Two upright walls tie a delivery robot's floor plate to its deck, 4,000 a year; x counts sideways from the robot's middle, y from the wheel axis, z from the floor. Each stands between x = 95 and 125, on the plate's top at z = 46.8 (M5 screws at x = 109, y = ±38 and ±62; 8.5 mm locating holes at x = 122.9, y = ±80) and under the deck at z = 217 (M5 at x = 109, y = 0 and ±145), and holds a 12 mm shaft pilot at y = 45, z = 66 under 200 N, plus a bridge with 16 × 3 mm tabs at y = −152 (top at z = 103, pushing up with 70 N) and y = 152 (top at z = 130), and M5 screws at (y, z) = (−122, 119), (−92, 119) and (92, 146). A rocking beam and motor leads cross between y = ±28 up to z = 98, and caster wheels swing through below z = 75 beyond y = ±85.

The wall is a plate with a flange at top and bottom, so I laser it from 2.28 mm mild steel and bend it twice into a channel 340 mm long, with 25 mm flanges for clinched M5 nuts. Even on 2 mm of the hole's depth, the shaft's pilot presses with only 200 / (12 × 2) = 8 MPa.

A notch 60 mm wide and up to z = 104 lets beam and leads through. Beyond y = ±72 the web ends at z = 79, over the casters, which leaves two feet. Beside them, 8 mm pegs reach down into the floor plate and place the wall before any screw goes in.

The tab slots end level with the tabs' tops, so the casters' push goes straight into the web. Shaft holes, slots and bridge holes are cut at both +y and −y. Turned half round, the same piece therefore fits the other side. A window at each end lets leads out, and zinc plating keeps off rust.

CAD program (FreeCAD, mm):

```python
"""Frame wall. A channel on edge between floor plate and deck, cut away where the casters swing and the beam passes. It has the holes for either side."""

import FreeCAD as App
import Part
from FreeCAD import Vector


def pairs(*points):
    """Points with their mirror images across x = 0."""
    return [(s * x, y) for x, y in points for s in (-1, 1)]


HEAVY = 4.76
PLATE = 3.04
SHEET = 2.28
CLEAR = {2: 2.4, 3: 3.4, 4: 4.5, 5: 5.5, 6: 6.6}
CLINCH_HOLE = {3: 4.2, 4: 5.4, 5: 6.4}
PILOT_PLAY = 0.1  # of a spigot in a laser-cut hole
FLOOR_Z = 42
FLOOR_TOP = FLOOR_Z + HEAVY
CASTER_H = 100
FRAME_X, FRAME_Y, FRAME_FOOT_Y, FRAME_FLANGE = 124, 170, 72, 25  # the side walls' outer face and their ends
FRAME_IN = FRAME_X - SHEET
FRAME_HEM_Z, BEAM_NOTCH = 79, (60, 104)  # over the casters' swing; width and top
FOOT_BOLTS = [(109, s * y) for s in (-1, 1) for y in (38, 62)]
PEG_Y = 80
PEG_W = 8
DECK_BOLTS = [(109, y) for y in (-145, 0, 145)]
BRIDGE_TOP = CASTER_H + PLATE
BRIDGE_RISE = 27
BRIDGE_TAB_Y = 152
BRIDGE_TAB_W = 16
TAB_PLAY = 0.2
BRIDGE_BOLTS, FRAME_WINDOW = [(-122, 119), (-92, 119), (92, 119 + BRIDGE_RISE)], (44, 56, 128, 166)  # y, z
MOTOR_TIE = (66, 150)  # y, z
PIVOT_Y = 45
PIVOT_Z = 66
PIVOT_PILOT = (12, 2)
DECK_Z = 217
DECK_TOP = DECK_Z + PLATE
XY = App.Placement()
YZ = App.Placement(Vector(0, 0, 0), App.Rotation(Vector(1, 1, 1), 120))


def rods(points, d, z0, z1, plane=XY):
    """Cylinders square to a plane, between two heights above it."""
    normal = plane.Rotation.multVec(Vector(0, 0, 1))
    return [Part.makeCylinder(d / 2, z1 - z0, plane.multVec(Vector(x, y, z0)), normal) for x, y in points]


def both_sides(half):
    """A line that starts on x = 0, with its mirror image before it."""
    return [(-p[0], *p[1:]) for p in half[:0:-1]] + list(half)


def bar(x0, x1, z0, z1, radius):
    """A bar as long as the wall, with its two long edges at x1 rounded."""
    box = Part.makeBox(x1 - x0, 2 * FRAME_Y, z1 - z0, Vector(x0, -FRAME_Y, z0))
    edges = [e for e in box.Edges if abs(e.CenterOfMass.x - x1) < 0.001 and abs(e.CenterOfMass.y) < 0.001]
    return box.makeFillet(radius, edges)


def prism(points, radius, a, b):
    """A polygon of (y, z) points with rounded corners, from x = a to x = b."""
    corners = [Vector(a, y, z) for y, z in points]
    solid = Part.Face(Part.makePolygon(corners + corners[:1])).extrude(Vector(b - a, 0, 0))
    if radius:
        solid = solid.makeFillet(radius, [e for e in solid.Edges if e.BoundBox.XLength > (b - a) / 2])
    return solid


def oblong(w, h, x=0, y=0):
    """The corners of a rectangle, in order round it."""
    return [(x - w / 2, y - h / 2), (x + w / 2, y - h / 2), (x + w / 2, y + h / 2), (x - w / 2, y + h / 2)]


toe, web = FRAME_X - FRAME_FLANGE, (FRAME_IN - 1, FRAME_X + 1)
peg = both_sides([(0, FRAME_HEM_Z + 1), (PEG_W / 2, FRAME_HEM_Z), (PEG_W / 2, FLOOR_Z + 1.5), (PEG_W / 2 - 1, FLOOR_Z + 0.5)])

channel = bar(toe, FRAME_X, FLOOR_TOP, DECK_Z, 2 * SHEET)
channel = channel.cut(bar(toe, FRAME_IN, FLOOR_TOP + SHEET, DECK_Z - SHEET, SHEET))

notches = [prism(oblong(BEAM_NOTCH[0], 2 * BEAM_NOTCH[1]), 10, 0, 200)]
pegs = []
holes = []
for s in (-1, 1):
    notches.append(prism(oblong(200, 2 * FRAME_HEM_Z, s * (FRAME_FOOT_Y + 100)), 2, 0, 200))
    pegs.append(prism([(y + s * PEG_Y, z) for y, z in peg], 0, FRAME_IN, FRAME_X))
    w, h, y, z = FRAME_WINDOW
    holes.append(prism(oblong(w, h, s * y, z), 12, *web))
    for z in (BRIDGE_TOP, BRIDGE_TOP + BRIDGE_RISE):
        seat = oblong(BRIDGE_TAB_W + TAB_PLAY, PLATE + TAB_PLAY, s * BRIDGE_TAB_Y, z - (PLATE + TAB_PLAY) / 2)
        holes.append(prism(seat, 0, *web))
    for beside in (-1, 1):  # a bridge for the motor lead's tie
        holes.append(prism(oblong(3, 8, s * MOTOR_TIE[0] + beside * 4, MOTOR_TIE[1]), 1, *web))
holes += rods(pairs(*BRIDGE_BOLTS), CLEAR[5], *web, YZ)
holes += rods(pairs((PIVOT_Y, PIVOT_Z)), PIVOT_PILOT[0] + PILOT_PLAY, *web, YZ)
holes += rods(FOOT_BOLTS, CLINCH_HOLE[5], FLOOR_Z, FLOOR_TOP + 5)
holes += rods(DECK_BOLTS, CLINCH_HOLE[5], DECK_Z - 5, DECK_TOP)

result = channel.cut(notches).fuse(pegs).removeSplitter().cut(holes).removeSplitter()
Part.show(result)
```
